This frame carries the left track of a pool robot. Places are (y rearward, z up); x runs out from the centre plane; mm.

- Body: side wall inside x 160; posts 9.5 across end at x 170.5 at (70, 92), (72, 55), (168, 49), (184, 89), for 4.2 screws.
- Fixed axles: 9.85 across, 15 × 3 heads seated at x 164, at (228, 70), (76, 22), (139, 22), (160, 128). Their 16 mm hubs start at x 175.3.
- Turning shafts, each in two bushes 12 × 7 with 18 × 1 flanges: the brush at (2, 48), shoulder at x 159.6; the drive at (204.8, 109.4), clip at x 149.8, through an 18.4 hole in the body. A gear pair joins the drive to the axle at (228, 70).
- Side cover: seats at x 188, 3.5 screw at (126, 75), pegs 3.7 across end at x 182 at (58, 67), (176, 71).

Setting the robot down puts 100 N on the track, at x 188.5; the drive pulls 62 N. Chlorinated water, sand. 20,000 yearly.

All six axles sit in one moulding, so a single tool fixes the 45.8 mm between the two gears. ASA stands the sun and the chlorine.

The frame is a hollow plate with 3.5 walls, 8 deep from x 160.5 to 168.5, and a rounded outer edge. Bosses rise from it to x 174 for the bushes and x 175 for the fixed axles, with ribs 1.8 thick at their tops between most of them. Each fixed axle is pressed into 11 mm of bore. If one axle took the whole 100 N, 19 outside the bore's middle, the edge pressure would be 6 × 100 × 19/(9.85 × 11²) + 0.9 = about 10.5 N/mm², which ASA carries.

The drive's boss is 18 across and reaches in to x 151, so it also locates the frame in the body's hole. Four cups with 10.2 sockets sit over the body's posts, and the screws clamp them there. A drum round the top axle shields its roller. Three hollow posts carry the cover.

CAD program (CadQuery, mm):

```python
"""Left frame, drawn with x, y, z along the robot's y, z, x."""

import math
import cadquery as cq

WALL = 3.5
DRAFT, FINE = 1, 0.6  # walls, holes
CORNER_R = 1.8  # where walls meet inside a moulding
BOSS_D = 8.5
PILOT = {4.2: 3.35, 3.5: 2.8, 2.9: 2.3}  # for thread-forming screws
CLEAR = {4.2: 4.6, 3.5: 3.9, 2.9: 3.2, 3: 3.2}
FRONT, REAR, APEX = (2, 48), (228, 70), (160, 128)
GUIDES = [(76, 22), (139, 22)]  # they hold the track 5 below the front wheel, so that it stands on the floor level with the brush's fins
WHEEL_R, GUIDE_R = 39, 18
HUB_R = 8
AXLE_D = 9.85
STUB_X, STUB_HEAD = 164, (15, 3)
BUSH = (10, 12, 7, 18, 1)  # bore, outside, length, flange, flange thickness
FRAME_X, PLATE_X, FRAME_EDGE_R = (160.5, 174), 168.5, 4.5  # from the chassis to the wheels' bosses; the plate's outer face
FRAME_SCREWS = [(70, 92), (72, 55), (168, 49), (184, 89)]
ARM_END, APEX_COLLAR_D = (156, 119), 21
DRIVE_BOSS_X, BUSH_BOSS_D, APEX_DRUM_R, SCREW_CUP = 151, 18, 16, (15.5, 10.2)
COVER_SCREW, COVER_PEGS, POST_X = (126, 75), [(58, 67), (176, 71)], 188
MODULE = 1.25
GEAR_TEETH = 56
PINION_TEETH = 17
MESH_ANGLE = 120.5
CENTRES = MODULE * (GEAR_TEETH + PINION_TEETH) / 2 + 0.15  # room for the moulding's scatter
MOTOR = (REAR[0] + CENTRES * math.cos(math.radians(MESH_ANGLE)), REAR[1] + CENTRES * math.sin(math.radians(MESH_ANGLE)))


def polar(r, angle):
    return r * math.cos(math.radians(angle)), r * math.sin(math.radians(angle))


def lean(height, angle=DRAFT):
    return abs(height) * math.tan(math.radians(angle))


def pegs(points, d, root, tip, draft=DRAFT):
    """Bosses or cored holes along z: d across at their tips, wider toward their roots."""
    cone = cq.Solid.makeCone(d / 2 + lean(tip - root, draft), d / 2, abs(tip - root), cq.Vector(0, 0, root), cq.Vector(0, 0, tip - root))
    return cq.Workplane("XY").pushPoints(points).eachpoint(lambda loc: cone.moved(loc), True)


def pilot(points, screw, mouth, floor):
    return pegs(points, PILOT[screw] - 2 * lean(floor - mouth, FINE), mouth, floor, FINE)


def clearance(points, screw, root, tip):
    return pegs(points, CLEAR[screw], root, tip, FINE)


def rib(a, b, half, root, tip):
    """A rib from a to b: these sizes at its tip, larger toward its root."""
    g = lean(tip - root)
    middle = ((a[0] + b[0]) / 2, (a[1] + b[1]) / 2, root)
    plane = cq.Plane(origin=middle, xDir=(b[0] - a[0], b[1] - a[1], 0), normal=(0, 0, 1))
    return cq.Workplane(plane).rect(math.dist(a, b) + 2 * g, 2 * (half + g)).extrude(tip - root, taper=DRAFT)


def lathe(points, at):
    """A polygon of (r, z), revolved about z."""
    return cq.Workplane("XZ").polyline(points).close().revolve(360, (0, 0, 0), (0, 1, 0)).translate((*at, 0))


def bore(d, z0, z1, at):
    """A bore cored from both ends, so that it is d across in its middle."""
    g = lean(z1 - z0, FINE) / 2
    return lathe([(0, z0), (d / 2 + g, z0), (d / 2, (z0 + z1) / 2), (d / 2 + g, z1), (0, z1)], at)


def wraps(circles):
    """For a band round the circles: each one's centre, radius, and the angles at which the band meets and leaves it."""
    leaves = []
    for (a, ra), (b, rb) in zip(circles, circles[1:] + circles[:1]):
        leaves.append(math.degrees(math.atan2(b[1] - a[1], b[0] - a[0]) - math.acos((ra - rb) / math.dist(a, b))))
    return [(c, r, leaves[k - 1], leaves[k - 1] + (leaves[k] - leaves[k - 1]) % 360) for k, (c, r) in enumerate(circles)]


def hull(plane, circles, grow=0):
    """Draws a band round the circles on a workplane."""
    for k, (c, r, meet, leave) in enumerate(wraps(circles)):
        start, middle, end = [(c[0] + x, c[1] + y) for x, y in (polar(r + grow, a) for a in (meet, (meet + leave) / 2, leave))]
        plane = plane.lineTo(*start) if k else plane.moveTo(*start)
        plane = plane.threePointArc(middle, end)
    return plane.close()


THRUST_X = FRAME_X[1] + BUSH[4]
STUB_PLACES = [REAR, *GUIDES, APEX]
FRAME_SEATS = [(FRONT, BUSH[1] - 0.16, FRAME_X[0] + 0.5, FRAME_X[1]), (MOTOR, BUSH[1] - 0.26, DRIVE_BOSS_X, FRAME_X[1]), *[(p, AXLE_D - 0.1, STUB_X, THRUST_X) for p in STUB_PLACES]]


def frame_form(wall=0):
    inner, outer = FRAME_X[0], PLATE_X - wall
    rounds = [(FRONT, WHEEL_R), (GUIDES[1], GUIDE_R - 3), (REAR, WHEEL_R), (MOTOR, 14.5), (ARM_END, 10)]
    base = hull(cq.Workplane("XY", origin=(0, 0, inner)), rounds, -wall)
    form = hull(base.workplane(offset=outer - inner), rounds, -wall - lean(outer - inner)).loft(ruled=True)
    return form.faces(">Z").edges().fillet(CORNER_R if wall else FRAME_EDGE_R)


def make_left_frame():
    inner, outer = FRAME_X
    under, (cup, socket) = PLATE_X - WALL, SCREW_CUP
    frame = frame_form().cut(frame_form(WALL))

    # a drum on the plate shields the apex roller
    r = APEX_DRUM_R
    drum = lathe([(0, under), (r, under), (r - 0.1, outer - 2), (r - 0.7, outer - 0.5), (r - 1.5, outer), (r - 2.6, outer), (r - 2.8, PLATE_X + 1), (r - 3.8, PLATE_X), (0, PLATE_X)], APEX)
    frame = (
        frame.union(drum)
        .union(pegs([APEX], APEX_COLLAR_D, inner, under + 1))
        .cut(pegs([APEX], STUB_HEAD[0] + 0.6, inner, STUB_X))
    )

    # bosses for the bushes and the stub axles, ribs between them
    frame = (
        frame.union(pegs([FRONT], BUSH_BOSS_D, under + 1, inner + 0.5))
        .union(pegs([MOTOR], BUSH_BOSS_D, under + 1, DRIVE_BOSS_X))
        .union(pegs(STUB_PLACES, STUB_HEAD[0] + 1, under + 1, STUB_X))
        .union(pegs([FRONT, MOTOR], BUSH_BOSS_D, PLATE_X - 1, outer))
        .union(pegs(STUB_PLACES, 2 * HUB_R, PLATE_X - 1, THRUST_X))
    )
    for a, b in ((FRONT, GUIDES[0]), (GUIDES[0], GUIDES[1]), (GUIDES[1], APEX), (FRONT, APEX), (GUIDES[1], REAR), (MOTOR, REAR)):
        frame = frame.union(rib(a, b, 0.9, PLATE_X - 1, outer - 1))
    for p, d, z0, z1 in FRAME_SEATS:
        frame = frame.cut(bore(d, z0, z1, p))

    # cups that sit on the chassis' bosses
    frame = (
        frame.union(pegs(FRAME_SCREWS, cup, PLATE_X - 1, outer))
        .cut(pegs(FRAME_SCREWS, socket, under, outer - WALL))
        .cut(clearance(FRAME_SCREWS, 4.2, outer - WALL, outer))
    )

    # posts for the cover
    posts = [COVER_SCREW, *COVER_PEGS]
    return (
        frame.union(pegs(posts, BOSS_D, PLATE_X - 1, POST_X))
        .cut(pilot([COVER_SCREW], 3.5, POST_X, outer))
        .cut(pegs(COVER_PEGS, 3.7, POST_X, outer, FINE))
        .cut(pegs(posts, BOSS_D - 4, under, outer - 2))
    )


result = make_left_frame()
```
